- Job: shut the service opening under the drive motors of a tracked carrier. A mechanic takes it off from below, so it should weigh under 15 kg.
- Datum: middle of the opening, on the underside of the 5 mm floor.
- Opening: 300 mm along the machine, 860 mm across.
- Threads: eight M8, in two rows 350 mm apart along the machine, each with four holes at a pitch of 290 mm. They begin 5 mm above the datum face and are 12 mm deep. Screws are 20 mm long.
- Room: other bolt heads begin 297 mm behind the middle; the drive collars, which hang 55 mm below the floor, begin 522 mm to each side, and the tracks' inner edges are at 560 mm.
- Stones and mud strike it from below. It carries no structural load.
- Yearly need: 60.

A flat cover is enough, because the floor around the opening is flat and already has threads. I cut it by laser from 4 mm S235 and paint it.

It measures 384 × 944 mm, which laps the opening by 42 mm all round. That puts the screw rows 25 mm outside the opening and 17 mm inside the cover's edge. Weight is 0.384 × 0.944 × 0.004 × 7850 = 11.4 kg, within what one person can hold up while starting a screw.

The screws pass 4 mm of cover and 5 mm of floor, and leave 11 mm in the 12 mm threads. Holes of 9 mm allow for the position of the welded-in threads. The corners are rounded to 20 mm, so that they are less likely to catch or cut.

The part in build123d (millimetres):

```python
"""Hatch. Gives on to the motors' plugs, brakes, encoders and bolts, and the valve bank's hoses.
z = 0 is its underside; its top, at z = 4, lies on the datum face under the floor."""

from build123d import *

FENDER_T = 4
HATCH = (300, 860)
HATCH_LAP = 42
HATCH_BOLTS = (350, 290, 2, 4)
METRIC = {3: (0.5, 5.5, 2, 2.4, 3.4), 4: (0.7, 7, 2.8, 3.2, 4.5), 5: (0.8, 8, 3.5, 4.7, 5.5), 6: (1, 10, 4, 5.2, 6.6), 8: (1.25, 13, 5.3, 6.8, 9),
          10: (1.5, 16, 6.4, 8.4, 11), 12: (1.75, 18, 7.5, 10.8, 13.5), 16: (2, 24, 10, 14.8, 17.5), 20: (2.5, 30, 12.5, 18, 22)}
CLEAR = {d: row[4] for d, row in METRIC.items()}


def grid(x, y, pitch_x, pitch_y, columns=2, rows=2):
    """Points of a grid about its middle."""
    return [(x + (i - (columns - 1) / 2) * pitch_x, y + (k - (rows - 1) / 2) * pitch_y) for k in range(rows) for i in range(columns)]


def holes(points, diameter):
    """Round holes in the sketch that is being drawn."""
    with Locations(*points):
        Circle(diameter / 2, mode=Mode.SUBTRACT)


with BuildPart() as p:
    with BuildSketch():
        RectangleRounded(HATCH[0] + 2 * HATCH_LAP, HATCH[1] + 2 * HATCH_LAP, 20)
        holes(grid(0, 0, *HATCH_BOLTS), CLEAR[8])
    extrude(amount=FENDER_T)

result = p.part
```
